The robot's chest closes the front of the torso, between two side frames, over the plugs and leads. It carries no load beyond a pupil's thumb and should have a flat place for a 25 x 10 mm label.

Datum: the middle of four round sockets in the frames. There are two in each frame, 10 mm apart on a line that leans back by 34 degrees from upright. They are 2.5 mm across and 4.2 mm deep, and their mouths in the two frames face each other 55.6 mm apart. The left frame is already standing when the plate goes in; the right one then closes sideways over it. The turning neck's disc passes 16 mm above the datum, and the tops of the motor plugs lie 12 mm below it.

20,000 a year, for indoor use.

Since the frames close sideways, four pegs hold the plate and no screws are needed. The pegs are 2.3 mm across in 2.5 mm sockets. They enter by 3.7 mm and stop 0.5 mm short of the bottom, so the frames seat on their own faces and not on the pegs.

The plate is 55 mm wide, 0.3 mm clear at each end, and 20 mm high along its slope. That keeps it below the neck's disc and above the plugs.

It is an ABS shell with 1.6 mm walls. The outside curves back by 2.7 mm toward the upper and lower edges, which stiffens it against a thumb. A flat plaque stands on the curve, and in it a panel of 27 x 12 mm, sunk by 0.3 mm, takes the label and guards its edges.

The mould parts along the rim, through the middle of the pegs, so it needs no slides.

The model, in CadQuery:

```python
"""Chest plate: x across, y up its slope, z out of the plaque, whose face is z = 0. The middle of the four sockets is at (0, 0, -5)."""

import cadquery as cq

DRAFT = 1
WALL = 1.6
PLAY = 0.2
LEAD_IN = 0.3
PEG_D = 2.5
CHEST_W, CHEST_H, CHEST_CROWN, CHEST_EDGE, CHEST_SEAM = 55, 20, -0.5, -3.3, -5
PLAQUE, PLAQUE_PANEL, CHEST_PEG_Y = (34.6, 17.6), (27, 12), 5


def level(z):
    return cq.Workplane("XY", origin=(0, 0, z))


def pegs(x, points, d, length):
    """Straight pegs along +x with a lead-in at the tip."""
    return (
        cq.Workplane("YZ", origin=(x, 0, 0))
        .pushPoints(points)
        .circle(d / 2)
        .extrude(length)
        .faces(">X")
        .edges()
        .chamfer(LEAD_IN)
    )


def chest_body(inset):
    plan = (
        level(CHEST_SEAM)
        .rect(CHEST_W - 2 * inset, CHEST_H - 2 * inset)
        .extrude(-CHEST_SEAM, taper=DRAFT)
    )
    edge = CHEST_H / 2 + 0.2
    side = (
        cq.Workplane("YZ")
        .moveTo(-edge, CHEST_EDGE - inset)
        .threePointArc((0, CHEST_CROWN - inset), (edge, CHEST_EDGE - inset))
        .lineTo(edge, 2 * CHEST_SEAM)
        .lineTo(-edge, 2 * CHEST_SEAM)
        .close()
        .extrude(CHEST_W, both=True)
    )
    outline = (
        cq.Sketch()
        .rect(PLAQUE[0] + 0.6 - 2 * inset, PLAQUE[1] + 0.6 - 2 * inset)
        .vertices()
        .fillet(2 - inset)
    )
    plaque = level(CHEST_SEAM).placeSketch(outline).extrude(-CHEST_SEAM - inset, taper=3)
    return plan.intersect(side).union(plaque)


panel = level(-0.3).box(*PLAQUE_PANEL, 0.3, centered=(True, True, False))
side_pegs = pegs(
    CHEST_W / 2 - WALL + 0.2,
    [(y, CHEST_SEAM) for y in (-CHEST_PEG_Y, CHEST_PEG_Y)],
    PEG_D - PLAY,
    WALL + 3.8,
)

chest = (
    chest_body(0)
    .cut(chest_body(WALL))
    .cut(panel)
    .union(side_pegs)
    .union(side_pegs.mirror("YZ"))
)

result = chest
```
